We need the lower housing for a glove's drive unit, ten a year, for a wheelchair. Datum: middle of the underside, x toward the cables, z up.

Underneath, a clamp takes four M4 screws at x -30 and 45, y ±17.5. The drive's frame lies 6 mm up, held by M3 threads at x -19.5 and 67.5, y ±16.5, and also rests on the housing midway between the bearing blocks of each pair, at (-72, 46.5) and (-47, -46.5). The drive spans x -83 to 92 and y ±61.2, and reaches up to z 54.8. Its cables leave through the +x wall at y ±44.5, in two covers 28.4 mm wide, 30.4 mm over their V-shaped edges, from z 9 up; drive, covers and cables must lift out together. An M8 socket sits in that wall at y 0, z 34.

The lid's underside is at z 56.4, on a 2 mm foam seal to be squeezed by 30%. Its M3 screws are at (-89.5, ±44), (89.5, ±18) and (0, ±67.5). A stop button at x -39 has a 36 x 44 mm pad, 3 mm deep, under the lid, and is struck with 150 N. Drinks get spilled. Stay within 210 x 160 x 65 mm.

Ten a year don't repay a mould, so the case is printed in ABS, floor down, with melted-in inserts for the screws. It is 190 x 128 mm with 2 mm walls, 143 mm over two ears that hold the lid down at mid-length.

The blow decides the inside. Two 8 mm posts rise from the clamp's inserts at x -30 to the button's pad, so most of the force goes straight into the clamp. At its foot, round the insert's hole, a post bears on 31 mm² of its pad, and a blow that lands on one post alone gives at most 5 MPa. Ribs 2 mm wide and 3.5 mm high stiffen the floor between posts, pads and walls.

The rim is at 55 mm and the screw bosses at 56.4 mm. The lid seats on the bosses, and the seal can't be squeezed below 1.4 mm. The cable wall has two slots, open at the top, with V-shaped edges in which the covers slide. Low bosses carry the frame 6 mm up.

The clamp's four holes are blind, 5.1 mm deep. At x 45 their pads end at 6 mm, under the frame; holes 7 mm deep would open into the case there, and wet could creep in along the thread. So 0.9 mm stays closed over them, as much as under the frame's M3 holes. The clamp's inserts are M4 x 4, since one of 5 mm would leave only 0.1 mm for the plastic that it pushes ahead.

The clamp's screws must reach in by 4 to 5 mm. M4 x 8 through a 2.6 mm clamp plate and a 0.8 mm washer reaches 4.6 mm. An M4 x 10 screw through the plate alone would reach 7.4 mm, break through at x 45, and push the frame up by 1.4 mm against the battery that lies on it.

CAD program (CadQuery, mm):

```python
"""Case."""

import math
import cadquery as cq

CASE_L, CASE_W, CASE_H, CASE_R, WALL = 190, 128, 55, 4, 2
LID_Z = 56.4
END_SCREWS, EAR_SCREWS, BOSS_D = [(-89.5, -44), (-89.5, 44), (89.5, -18), (89.5, 18)], [(0, -67.5), (0, 67.5)], 8
LID_SCREWS = END_SCREWS + EAR_SCREWS
CLAMP_X, CLAMP_HOLES, CLAMP_PAD_D, FLOOR_RIB = -30, (75, 35), 12, (2, 3.5)  # VESA MIS-C, 75 x 35 with M4, for a stock wheelchair clamp or belt plate
CLAMP_INSERTS = [(x, side * CLAMP_HOLES[1] / 2) for x in (CLAMP_X, CLAMP_X + CLAMP_HOLES[0]) for side in (-1, 1)]
POSTS, POST_D = CLAMP_INSERTS[:2], 8
M3_INSERT = (4, 4)
M4_INSERT = (5, 4)
END_SLOT_W = 29
END_SLOT_Z = 9
SOCKET_Z = 34
PANEL_HOLE = 8.3
STOP_PAD = (36, 44, 3)
CHASSIS_Z = 6
CHANNELS = {1: (-72, 39, ("index", "middle")), -1: (-47, 20.5, ("little", "ring"))}  # x and height of the shafts in the frame's bearing blocks; the case has a rest midway between the blocks of each pair
BLOCK_Y = (33.5, 53.5)
BLOCK_T = 6
COLLAR_L = 0.5
SPOOL_FLANGE_T = 1
DRUM_W = 3
LANE_Y = {lane: BLOCK_Y[0] + BLOCK_T + COLLAR_L + k * (SPOOL_FLANGE_T + DRUM_W) - DRUM_W / 2 for k, lane in enumerate(("flexor", "extensor"), 1)}
MIDDLE_Y = sum(LANE_Y.values()) / 2
STANDOFFS = [(x, y) for x in (-19.5, 67.5) for y in (-16.5, 16.5)]


def slot_section(width, play):
    """A slot in a wall with V edges, about the wall's middle."""
    half, thick = width / 2 - play, WALL / 2
    return [(-half, -thick), (half, -thick), (half + thick, 0), (half, thick), (-half, thick), (-half - thick, 0)]


def case_outline():
    """With an ear on each long side, whose screw keeps the lid from bowing off its gasket."""
    return (
        cq.Sketch()
        .rect(CASE_L, CASE_W)
        .vertices()
        .fillet(CASE_R)
        .reset()
        .push([(x, y - math.copysign(BOSS_D / 2, y)) for x, y in EAR_SCREWS])
        .slot(BOSS_D, BOSS_D, angle=90)
        .reset()
        .clean()
    )


def pins(points, diameter, z, height):
    """Upright cylinders from height z."""
    return cq.Workplane("XY", origin=(0, 0, z)).pushPoints(points).circle(diameter / 2).extrude(height)


case = cq.Workplane("XY").placeSketch(case_outline()).extrude(CASE_H).faces("<Z").edges().chamfer(1)
cavity = (
    cq.Workplane("XY", origin=(0, 0, WALL))
    .rect(CASE_L - 2 * WALL, CASE_W - 2 * WALL)
    .extrude(CASE_H)
    .edges("|Z")
    .fillet(CASE_R - WALL)
)
case = case.cut(cavity)

end_bosses = (
    cq.Workplane("XY", origin=(0, 0, WALL))
    .pushPoints([(x + math.copysign(BOSS_D / 2, x), y) for x, y in END_SCREWS])
    .slot2D(2 * BOSS_D, BOSS_D)
    .extrude(CASE_H - WALL)
    .intersect(cq.Workplane("XY").box(CASE_L - WALL, CASE_W, CASE_H, centered=(True, True, False)))
)
case = case.union(end_bosses)
case = case.union(pins(LID_SCREWS, BOSS_D - 1.4, WALL, LID_Z - WALL))  # the lid seats here, with the gasket squeezed by 30%
case = case.cut(pins(LID_SCREWS, M3_INSERT[0], LID_Z, -(M3_INSERT[1] + 3)))

rests = [(x, side * (BLOCK_Y[0] + BLOCK_Y[1] + BLOCK_T) / 2) for side, (x, _, _) in CHANNELS.items()]
case = case.union(pins(STANDOFFS + rests, BOSS_D, WALL, CHASSIS_Z - WALL))
case = case.union(pins(CLAMP_INSERTS, CLAMP_PAD_D, WALL, CHASSIS_Z - WALL))

cross_ribs = (
    cq.Workplane("XY", origin=(0, 0, WALL))
    .pushPoints([(x, 0) for x, _ in CLAMP_INSERTS[::2]])
    .rect(FLOOR_RIB[0], CASE_W - WALL)
    .extrude(FLOOR_RIB[1])
)
rib_l = CASE_L / 2 + CLAMP_X - WALL / 2
end_ribs = (
    cq.Workplane("XY", origin=(0, 0, WALL))
    .pushPoints([(x - rib_l / 2, y) for x, y in POSTS])
    .rect(rib_l, FLOOR_RIB[0])
    .extrude(FLOOR_RIB[1])
)
case = case.union(cross_ribs).union(end_ribs)
case = case.union(pins(POSTS, POST_D, WALL, LID_Z - STOP_PAD[2] - WALL))

case = case.cut(pins(STANDOFFS, M3_INSERT[0], CHASSIS_Z, -(M3_INSERT[1] + 1.1)))
case = case.cut(pins(CLAMP_INSERTS, M4_INSERT[0], 0, M4_INSERT[1] + 1.1))  # blind: the pads under the frame stay closed by 0.9

for side in CHANNELS:
    wall_plane = cq.Plane(origin=((CASE_L - WALL) / 2, side * MIDDLE_Y, END_SLOT_Z), xDir=(0, 1, 0), normal=(0, 0, 1))
    case = case.cut(cq.Workplane(wall_plane).polyline(slot_section(END_SLOT_W, 0)).close().extrude(CASE_H))

socket = cq.Workplane("YZ", origin=(CASE_L / 2, 0, SOCKET_Z)).circle(PANEL_HOLE / 2).extrude(-WALL)
case = case.cut(socket)

result = case
```
